Body of an electric cylinder, joining its two end pieces and guiding a sliding nut block. Datum: rear end, on the axis, y up.

- End pieces: 75 square, 320 apart, each with a spigot 63.96 across, 7 long, and an O-ring.
- Rear screws: M8 on a 56.5 square, reaching 16.5 in.
- Front screws: same square; an 11 mm sleeve reaches 11.5 in, then an M8 stud to 27.5.
- Nut block: runs on acetal bands 62.8 across.
- Guide key: 9.9 wide, top face at y = 31, five M4 threads at 64 pitch about z = 160.
- Greasing opening: M10 x 1, in one side at z = 160.
- Breather: G3/8, underside, z = 19.
- Magnetic switches slide along the outside: neck 5 wide, foot 6.2.
- Thrust 3,790 N peak; dust and spills.
- 500 a year; one dedicated tool is affordable.

Most of these needs run the full length, so a drawn 6063-T6 profile meets them at once, and its die is the one tool worth paying for. The section holds the 63 mm bore, the 11.2 mm flat for the key at y = 31, two T-slots on each face and four 6.8 mm holes, ready to tap M8.

Corner lobes of 9.25 mm radius put metal around those holes. The slots are 5.2 wide at the mouth and 6.5 inside.

After sawing, both ends are faced and bored to 64 mm, 7.5 deep, with a 30 degree lead-in that spares the O-rings. A second lead-in at the rear lets the bands enter. The front holes are opened to 11.5 mm for 12.5 mm, so the sleeves don't bottom.

The key's countersunk screws sit 0.7 mm below the top face. The wall at the greasing opening is 6 mm, enough for a fine thread. Clear anodising finishes it.

The part in CadQuery (millimetres):

```python
"""Barrel."""

import math
import cadquery as cq

TAP_DRILL = {4: 3.3, 5: 4.2, 6: 5, 8: 6.8, 10: 8.5}
CLEAR = {4: 4.5, 5: 5.5, 6: 6.6, 8: 9}
SUNK_HEAD = 8.96
SQUARE = 75
BARREL_L = 320
BARREL_BORE = 63  # drawn to H11
TIE_SQUARE, TIE_SCREW, TIE_DEPTH = 56.5, 8, 22  # ISO 15552 size 63
LOBE_R = (SQUARE - TIE_SQUARE) / 2
FACE_HALF, FLUTE_AT, FLUTE_DEPTH = 20, 22, 5.5  # the flutes between faces and lobes
SLOT_AT, SLOT_MOUTH, SLOT_W, SLOT_LIP, SLOT_DEPTH = 15, 5.2, 6.5, 1.5, 5.5  # T-slots for cylinder switches, 5 wide to drop in and 6.2 to slide in
PROFILE_R = 0.5
KEY_LAND = 31  # flat in the bore that carries the key
SEAT_D, SEAT_DEPTH = 64, 7.5  # spigot seats
SEAT_LEAD = 1  # 30 degree lead-in for the O-ring
BORE_LEAD_D = 63.8  # where the 30 degree lead-in for the wear bands starts
KEY_SCREW, KEY_PITCH, KEY_SINK = 4, 64, 0.7
KEY_SCREWS = 5
KEY_W = 10
PLUG_THREAD = 10
BREATHER_D = 16.662
BREATHER_AT = 19
CAP_T = 15
SLEEVE_HEAD_H = 6
SLEEVE_D = 11
SLEEVE_L = 20
SLEEVE_PLAY = 0.5
SLEEVE_STUD_L = 16
SLEEVE_SINK = SLEEVE_HEAD_H + SLEEVE_PLAY  # in the cap
SLEEVE_SEAT = SLEEVE_L + SLEEVE_SINK - CAP_T + 1  # in the barrel
SLEEVE_SEAT_TAP = SLEEVE_SEAT + SLEEVE_STUD_L + 2


def grid(width, height, middle=0):
    return [(i * width / 2, middle + j * height / 2) for i, j in ((1, 1), (-1, 1), (-1, -1), (1, -1))]


TIE_HOLES = grid(TIE_SQUARE, TIE_SQUARE)
KEY_HOLES = [(k - (KEY_SCREWS - 1) / 2) * KEY_PITCH for k in range(KEY_SCREWS)]  # from the barrel's middle


def turned(points):
    """The solid turned between a profile, through points (diameter, z), and the axis."""
    profile = [(0, points[0][1]), *[(d / 2, z) for d, z in points], (0, points[-1][1])]
    return cq.Workplane("XZ").polyline(profile).close().revolve(360, (0, 0, 0), (0, 1, 0))


def barrel_extrusion():
    half = SQUARE / 2
    face = (
        cq.Workplane("XY")
        .polyline([(-FLUTE_AT, 0), (FLUTE_AT, 0), (FLUTE_AT, half - FLUTE_DEPTH), (FACE_HALF, half), (-FACE_HALF, half), (-FLUTE_AT, half - FLUTE_DEPTH)])
        .close()
        .extrude(BARREL_L)
    )
    mouths = cq.Workplane("XY").pushPoints([(-SLOT_AT, half), (SLOT_AT, half)]).rect(SLOT_MOUTH, SLOT_DEPTH).extrude(BARREL_L)
    slot_y = half - (SLOT_LIP + SLOT_DEPTH) / 2
    slots = cq.Workplane("XY").pushPoints([(-SLOT_AT, slot_y), (SLOT_AT, slot_y)]).rect(SLOT_W, SLOT_DEPTH - SLOT_LIP).extrude(BARREL_L)
    face = face.cut(mouths).cut(slots)

    body = cq.Workplane("XY").rect(TIE_SQUARE, TIE_SQUARE).extrude(BARREL_L)
    for angle in (0, 90, 180, 270):
        body = body.union(face.rotate((0, 0, 0), (0, 0, 1), angle))
    body = body.union(cq.Workplane("XY").pushPoints(TIE_HOLES).circle(LOBE_R).extrude(BARREL_L))

    def is_rounded(edge):
        """The corners of the faces and slot mouths, and those in the slot floors."""
        center = edge.Center()
        low, high = sorted((abs(center.x), abs(center.y)))
        return (high > half - 0.01 and low < FLUTE_AT) or (abs(high - half + SLOT_DEPTH) < 0.01 and low < FACE_HALF)

    body = body.edges("|Z").filter(is_rounded).fillet(PROFILE_R)
    bore = cq.Workplane("XY").circle(BARREL_BORE / 2).extrude(BARREL_L)
    key_land = cq.Workplane("XY").center(0, KEY_LAND + 0.5).rect(KEY_W + 2, 1).extrude(BARREL_L)
    tie_holes = cq.Workplane("XY").pushPoints(TIE_HOLES).circle(TAP_DRILL[TIE_SCREW] / 2).extrude(BARREL_L)
    return body.cut(bore).union(key_land).cut(tie_holes)


flare = 2 * SEAT_LEAD * math.tan(math.radians(30))
barrel = barrel_extrusion()
for end, way in ((0, 1), (BARREL_L, -1)):
    barrel = barrel.cut(turned([(SEAT_D + flare, end), (SEAT_D, end + way * SEAT_LEAD), (SEAT_D, end + way * SEAT_DEPTH)]))
barrel = barrel.cut(cq.Workplane("XY").pushPoints(TIE_HOLES).circle(TIE_SCREW / 2).extrude(TIE_DEPTH))
barrel = (  # the cap screws' sleeves reach in here
    barrel.copyWorkplane(cq.Workplane("XY", origin=(0, 0, BARREL_L)))
    .pushPoints(TIE_HOLES)
    .cboreHole(TIE_SCREW, SLEEVE_D + SLEEVE_PLAY, SLEEVE_SEAT, depth=SLEEVE_SEAT_TAP)
)
barrel = barrel.cut(turned([(BORE_LEAD_D, SEAT_DEPTH), (BORE_LEAD_D - 2 * flare, SEAT_DEPTH + 2 * SEAT_LEAD)]))
barrel = (
    barrel.copyWorkplane(cq.Workplane("ZX", origin=(0, SQUARE / 2, BARREL_L / 2)))
    .pushPoints([(z, 0) for z in KEY_HOLES])
    .cskHole(CLEAR[KEY_SCREW], SUNK_HEAD + 2 * KEY_SINK, 90, depth=10)
)
barrel = (
    barrel.copyWorkplane(cq.Workplane("YZ", origin=(SQUARE / 2, 0, BARREL_L / 2)))
    .pushPoints([(0, 0)])
    .hole(PLUG_THREAD, 10)
)
barrel = (
    barrel.copyWorkplane(cq.Workplane("XZ", origin=(0, -SQUARE / 2, BREATHER_AT)))
    .pushPoints([(0, 0)])
    .hole(BREATHER_D, 10)
)

result = barrel
```
